- Roof and sides of a battery cage under a drone; it protects the pack, lets air through and guides the battery drawer.
- Datum: centre of the cage floor's underside. The floor is 2.5 mm thick, 228 wide at its ends and 244 long.
- The drawer is 157 mm wide and slides along y on the floor. The pack on it is 150 x 196 mm, and with its straps reaches z 74.5.
- The drawer's door, 228 mm wide, stops against this part's front edge.
- M3 screws come up through the floor at (±102, ±80) and (±102, 111). A rear panel is also screwed to the roof at (±102, 111).
- Room: leg struts stand 243 mm apart at z 82; the battery plug's holder, on one of them, reaches in to x 118.5 there; the body above starts at z 136.
- Load: a 3.9 kg pack, also when the aircraft tips over.
- 500 a year.

Roof, two sides and two feet are one strip of sheet with four bends. I laser-cut it from 2 mm aluminium 5052-H32, which bends with an inside radius of one thickness without cracking.

The hood is 228 mm wide, level with the floor, and passes between the struts with over 7 mm on each side, and the plug's holder with over 4 mm. Its roof ends at z 82, so its underside clears the straps by 5.5 mm.

The feet turn inward and end 158 mm apart. They guide the 157 mm drawer with 0.5 mm on each side, so no separate rails are needed. Four self-clinching nuts in the feet take the floor's screws at y ±80.

Rows of 8 mm slots in roof and sides let air to the pack and save weight. The holes for the rear panel are repeated at the front, so the hood fits either way round and can't be mounted wrongly.

CAD program (CadQuery, mm):

```python
"""Cage hood. It fits either way round."""

import cadquery as cq

M3_CLEAR = 3.4
CLINCH_HOLE = 4.2
CAGE_W, CAGE_L, CAGE_Z, CAGE_TOP, SHEET_T = 228, 244, 308, 390, 2
FLOOR_T = 2.5
CAGE_SCREW_X = 102
CAGE_SCREW_Y = 111
HOOD_SCREW_Y = 80
CAGE_HOLE_D, CAGE_HOLE_X, CAGE_HOLE_EDGE = 3, 33, 6
CAGE_SLOT_W, WALL_SLOT, WALL_PITCH, WALL_ROW_Z = 8, 53, (74, 22), 350
ROOF_SLOT, ROOF_PITCH = 44, (24, 72)
TRAY_HALF = 78.5
TRAY_PLAY = 0.5

CAGE_H = CAGE_TOP - CAGE_Z

HOOD_FOOT_X = TRAY_HALF + TRAY_PLAY     # the hood's feet guide the drawer


def cage_screw_points(*ys):
    return [(s * CAGE_SCREW_X, y) for y in ys for s in (1, -1)]


wall_plane = cq.Workplane("YZ", origin=(0, 0, WALL_ROW_Z - CAGE_Z))
roof_plane = cq.Workplane("XY", origin=(0, 0, CAGE_H))
foot_gap = (
    cq.Workplane("XY", origin=(0, 0, FLOOR_T))
    .box(2 * HOOD_FOOT_X, CAGE_L, 2 * SHEET_T, centered=(True, True, False))
)

hood = (
    cq.Workplane("XY", origin=(0, 0, FLOOR_T))
    .box(CAGE_W, CAGE_L, CAGE_H - FLOOR_T, centered=(True, True, False))
    .edges("|Y").fillet(2 * SHEET_T)
    .faces("<Y or >Y").shell(-SHEET_T)
    .cut(foot_gap)
)
hood = (
    hood.copyWorkplane(wall_plane)
    .rarray(*WALL_PITCH, 3, 3)
    .slot2D(WALL_SLOT, CAGE_SLOT_W)
    .cutThruAll()
)
hood = (
    hood.copyWorkplane(roof_plane)
    .rarray(*ROOF_PITCH, 7, 3)
    .slot2D(ROOF_SLOT, CAGE_SLOT_W, 90)
    .cutBlind(-SHEET_T)
)
hood = (
    hood.copyWorkplane(roof_plane)
    .rarray(2 * CAGE_HOLE_X, CAGE_L - 2 * CAGE_HOLE_EDGE, 2, 2)
    .circle(CAGE_HOLE_D / 2)
    .cutBlind(-SHEET_T)
)
hood = (
    hood.copyWorkplane(cq.Workplane("XY"))
    .pushPoints(cage_screw_points(CAGE_SCREW_Y, -CAGE_SCREW_Y))
    .circle(M3_CLEAR / 2)
    .cutThruAll()
)
hood = (
    hood.copyWorkplane(cq.Workplane("XY"))
    .pushPoints(cage_screw_points(HOOD_SCREW_Y, -HOOD_SCREW_Y))
    .circle(CLINCH_HOLE / 2)
    .cutBlind(FLOOR_T + SHEET_T)
)

result = hood
```
